- Axle for one cutting wheel of a hand pipe cutter. The wheel turns on it; the pin itself must not turn or drop out.
- Datum: the wheel's mid-plane.
- Wheel: hub 20 mm wide, bore 9 mm.
- Cheeks: reamed 9 mm holes. The near cheek runs from 10.05 to 15.5 mm, where a slot 12 mm wide crosses the hole; the iron beside the slot rises to 19 mm. The far cheek runs from 10.05 to 19 mm.
- The hole's mouth in the slot is countersunk to 10.4 mm.
- Nothing may stand out past the 19 mm faces.
- Load: 6.1 kN across the pin, rolling.
- A fitter must change it on site with a hammer and punch.
- Grit and water; 12,000 a year.

Hard surface, tough core and a quick change are what count here. I cold head the pin in 16MnCr5, which suits 12,000 a year, then case harden it and grind shank and seat.

The head is 14 mm across with flats at 11.4 mm, so the 12 mm slot stops it from turning. At 3.5 mm high it ends level with the cheek.

The shank is 8.96 mm and slips through wheel and far cheek. Only the first 4 mm under the head is 9.03 mm, and about 3.3 mm of that grips, past the countersink. That band ends inside the near cheek, clear of the wheel, and a punch has to free only this short length. A full-length press fit would need far more force and would bind the wheel.

The shank is 34 mm long and stops 0.5 mm short of the far face. A radius of 0.6 mm under the head sits in the countersink, and a 0.8 mm chamfer leads the pin in. Double shear is 6,100 / (2 × 63) = 48 MPa.

CAD program (OpenSCAD, mm):

```openscad
// Wheel pin. z = 0 is the underside of the head, 15.5 mm above the wheel's mid-plane; the shank points to -z.

$fn = 96;

AXLE_D = 8.96;
AXLE_L = 34;
AXLE_SEAT_D = 9.03;  // only this band under the head grips, so a punch taps the pin out
AXLE_SEAT_L = 4;
DIMPLE_R = 1.2;
DIMPLE_DEPTH = 0.5;
AXLE_HEAD_D = 14;
AXLE_FLATS = 11.4;
AXLE_HEAD_H = 3.5;
AXLE_HEAD_R = 0.5;
AXLE_NECK_R = 0.6;
AXLE_TIP_CHAMFER = 0.8;

function arc(x, z, r, from, to, steps = 12) =
    [for (i = [0:steps]) let (a = from + (to - from) * i / steps) [x + r * cos(a), z + r * sin(a)]];

module pin_profile() {
    polygon(concat(
        [
            [0, -AXLE_L],
            [AXLE_D / 2 - AXLE_TIP_CHAMFER, -AXLE_L],
            [AXLE_D / 2, -AXLE_L + AXLE_TIP_CHAMFER],
            [AXLE_D / 2, -AXLE_SEAT_L],
            [AXLE_SEAT_D / 2, -AXLE_SEAT_L]
        ],
        // neck, where the seat meets the underside of the head
        arc(AXLE_SEAT_D / 2 + AXLE_NECK_R, -AXLE_NECK_R, AXLE_NECK_R, 180, 90),
        [[AXLE_HEAD_D / 2, 0]],
        arc(AXLE_HEAD_D / 2 - AXLE_HEAD_R, AXLE_HEAD_H - AXLE_HEAD_R, AXLE_HEAD_R, 0, 90),
        // dimple
        [
            [DIMPLE_R, AXLE_HEAD_H],
            [0, AXLE_HEAD_H - DIMPLE_DEPTH]
        ]
    ));
}

// the flats only reach the head, the shank is slimmer
intersection() {
    rotate_extrude() pin_profile();
    cube([AXLE_FLATS, 20, 2 * AXLE_L + 2], center = true);
}
```
